- Cradles a rover's folded mast during launch and carries the pin puller that locks it there.
- Datum: the deck's top and the mast's centreline. The mast lies fore and aft, its axis 76.2 mm up, and comes down from above. It is 71.6 mm across with its blanket, and gets a 3 mm silicone strip under it.
- Under the 9 mm deck an aluminium frame 8 mm thick runs crosswise and can be tapped. Keep within 105 mm of the centreline.
- The puller lies crosswise on the left, level with the mast's axis: 26 mm across, nose 38.8 mm out. Its lug bears on a plane 8 mm behind the frame's middle and has two M6 threads 23 mm below the axis, 45.8 and 66.8 mm out.
- Load: 5.2 kN up, down or sideways. The mast's hinge takes what pushes fore and aft.
- Two a year.

All holding must end in the crosswise frame, since the deck alone is thin. The part is therefore an upright plate 16 mm thick standing along that frame, and its rear face is the plane that the puller's lug needs.

A saddle of 38.8 mm radius fits mast, blanket and strip. The right lip rises to 20 mm below the mast's axis, enough to stop it rolling out sideways. The left side rises to 13.5 mm below, which leaves the puller's round body 0.5 mm and puts metal behind both lug screws.

The feet spread to M5 screws 139 mm apart. If the mast pulls up with 5.2 kN at the puller's nose, the left screw carries 5.2×92/139 = 3.4 kN.

Three windows take out metal between saddle, lug and feet. Milling from one 6061-T6 block suits two a year; the windows' 6 mm corners suit a stout cutter.

The part in FreeCAD (millimetres):

```python
"""Mast rest. The stowed mast lies in it. Its screws go through the deck into the axle frame."""

import math
import FreeCAD as App
import Part
from FreeCAD import Vector

HULL_Z = 255
HULL_H = 348
FRAME_T = 8
AXLE_BOX = 70
AXLE_FRAME_X = (-AXLE_BOX - FRAME_T / 2, AXLE_BOX + FRAME_T / 2)
DECK_T = 8
DECK_SKIN_T = 1
DECK_RIB = 16
DECK_UNDER = HULL_Z + HULL_H
DECK_Z = DECK_UNDER + DECK_T + DECK_SKIN_T
MAST_X = 445
FOLD_Z = 700
MAST_D = 70
WRAP_T = 0.8
FOLD_RANGE = (-91.3, 90)
REST_H = FOLD_Z - DECK_Z + (MAST_X - AXLE_FRAME_X[0]) * math.tan(math.radians(FOLD_RANGE[0] + 90))  # the stowed mast's axis over its rest
REST_Y = (-42, 75)
REST_SCREW_Y = (-53, 86)
REST_FOOT = 12
REST_LIP = 20
LINER_T = 3
REST_R = MAST_D / 2 + WRAP_T + LINER_T
LOCK_D = 26
LOCK_LUG = (2, 10, 31)
LOCK_SCREWS = [(23, -7), (23, -28)]
REST_LOCK_X, LOCK_EDGE = AXLE_FRAME_X[0] - DECK_RIB / 2 + LOCK_LUG[0], LOCK_D / 2 + 0.5
CLEAR = {3: 3.4, 4: 4.5, 5: 5.5, 6: 6.6, 10: 11}
X, Z = Vector(1, 0, 0), Vector(0, 0, 1)


def rounded(u, v, r):
    """A block as thick as the rib, from u[0] to u[1] in y and v[0] to v[1] in z, with round corners."""
    block = Part.makeBox(DECK_RIB, u[1] - u[0], v[1] - v[0], Vector(-DECK_RIB / 2, u[0], v[0]))
    return block.makeFillet(r, [e for e in block.Edges if abs(e.CenterOfMass.x) < 1e-6])


def drill(part, places, way, d, depth):
    return part.cut([Part.makeCylinder(d / 2, depth, at, way) for at in places])


def lock_screws(lock, x):
    return [lock - Vector(x, z, y) for y, z in LOCK_SCREWS]


def rest_lock():
    """The nose of the rest's pin puller."""
    return Vector(REST_LOCK_X - AXLE_FRAME_X[0], REST_R, REST_H)


(right, left), toes = REST_Y, (REST_SCREW_Y[0] - 7, REST_SCREW_Y[1] + 7)
points = [(toes[0], 0), (toes[1], 0), (toes[1], REST_FOOT), (left, REST_FOOT), (left, REST_H - LOCK_EDGE), (0, REST_H - LOCK_EDGE), (0, REST_H - REST_LIP),
          (right, REST_H - REST_LIP), (right, REST_FOOT), (toes[0], REST_FOOT)]
outline = Part.makePolygon([Vector(-DECK_RIB / 2, y, z) for y, z in points + points[:1]])
rest = Part.Face(outline).extrude(X * DECK_RIB)
corners = [Vector(0, y, REST_FOOT) for y in REST_Y]
rest = rest.makeFillet(5.5, [e for e in rest.Edges if any(e.CenterOfMass.distanceToPoint(c) < 1e-4 for c in corners)])

rest = drill(rest, [Vector(DECK_RIB / 2, 0, REST_H)], -X, 2 * REST_R, DECK_RIB)
for window, top in (((-32, -4), 29), ((4, 32), 29), ((40, 66), 40)):
    rest = rest.cut(rounded(window, (8, top), 6))
rest = drill(rest, lock_screws(rest_lock(), LOCK_LUG[0] - DECK_RIB), -X, CLEAR[6], DECK_RIB)
rest = drill(rest, [Vector(0, y, REST_FOOT) for y in REST_SCREW_Y], -Z, CLEAR[5], REST_FOOT)

result = rest
Part.show(result)
```
